Please design the panel that closes the rear of a dresser. Datum: the underside of the lowest rear rail, on the centreline.

Four rails, 18 mm thick and 1,320 mm long, have their rear faces in one plane, with mid-heights at 9, 204, 399 and 604 mm. The posts beside them are rebated 20 mm wide and 12 mm deep behind that plane; nothing may stand out past the posts. The underside of the top is at 613 mm.

There are no uprights at the rear, so the panel must hold the rails straight. Two full drawers put about 110 N on a rail, and a child on an open drawer can lift one with 410 N. It must also stop the case from leaning sideways. Two wall straps need 4.2 mm screws through it into the top rail, at ±378 and ±422 mm. Weight here helps against tipping. Faces a wall; 2,000 a year.

The panel works as a deep web for four slender rails, so it must be one sheet and fixed to each of them. I use 12 mm MDF, which fills the rebate flush. At 1,359 × 613 mm it has 0.5 mm of room at each side and weighs about 7.5 kg, welcome at the rear.

Each rail gets four 3 x 30 screws, at ±185 and ±555 mm, and each post three, 22 in all. They pass through 3.2 mm holes and go 18 mm into the wood. A 410 N lift shared by a rail's four screws averages about 100 N each. The heads are countersunk, so the dresser can stand close to a wall.

Screws stay at least 9 mm from the edges, three times their diameter. Four 4.4 mm holes let the strap screws through to the top rail. The sheet is left unpainted.

The model, in FreeCAD:

```python
"""Back, lying on its inner face: the origin is at the datum, y runs up the dresser and z toward the wall."""

import FreeCAD as App
import Part
from FreeCAD import Vector

HEIGHT, TOP_T = 835, 22
CASE_W = 1420
POST = 50
CASE_TOP = HEIGHT - TOP_T
INNER = CASE_W / 2 - POST
RAIL_T = 18
ROW_PITCH = 195
FIRST_LEVEL = 218
BACK_T, REBATE_W = 12, 20
LEVELS = [FIRST_LEVEL + row * ROW_PITCH for row in range(3)]
TOP_RAIL_Z = CASE_TOP - RAIL_T
RAIL_ZS = [z - RAIL_T for z in LEVELS] + [TOP_RAIL_Z]
RAIL_MIDS = [z + RAIL_T / 2 for z in RAIL_ZS]
BACK_CLEAR = 3.2
BACK_SINK = 6.2
CASE_CLEAR = 4.4
BACK_SCREW_XS = (-555, -185, 185, 555)
POST_SCREW_X = INNER + REBATE_W / 2
POST_SCREW_ZS = [z + (ROW_PITCH - RAIL_T) / 2 for z in LEVELS]
BACK_SCREWS = [(x, z) for z in RAIL_MIDS for x in BACK_SCREW_XS] + [
    (s * POST_SCREW_X, z) for s in (-1, 1) for z in POST_SCREW_ZS]
BRACKET_PITCH = 44
BRACKET_XS = (-400, 400)
BRACKET_SCREWS = [(x + s * BRACKET_PITCH / 2, RAIL_MIDS[3]) for x in BRACKET_XS for s in (-1, 1)]
BACK_W, BACK_H = 2 * (INNER + REBATE_W) - 1, CASE_TOP - RAIL_ZS[0]

back = Part.makeBox(BACK_W, BACK_H, BACK_T, Vector(-BACK_W / 2, 0, 0))

holes = [
    Part.makeCylinder(d / 2, BACK_T, Vector(x, z - RAIL_ZS[0], 0))
    for screws, d in ((BACK_SCREWS, BACK_CLEAR), (BRACKET_SCREWS, CASE_CLEAR))
    for x, z in screws
]
# 90 degree countersinks: as deep as their radius
sinks = [
    Part.makeCone(0, BACK_SINK / 2, BACK_SINK / 2, Vector(x, z - RAIL_ZS[0], BACK_T - BACK_SINK / 2))
    for x, z in BACK_SCREWS
]
back = back.cut(Part.makeCompound(holes)).cut(Part.makeCompound(sinks))

result = back
Part.show(result)
```
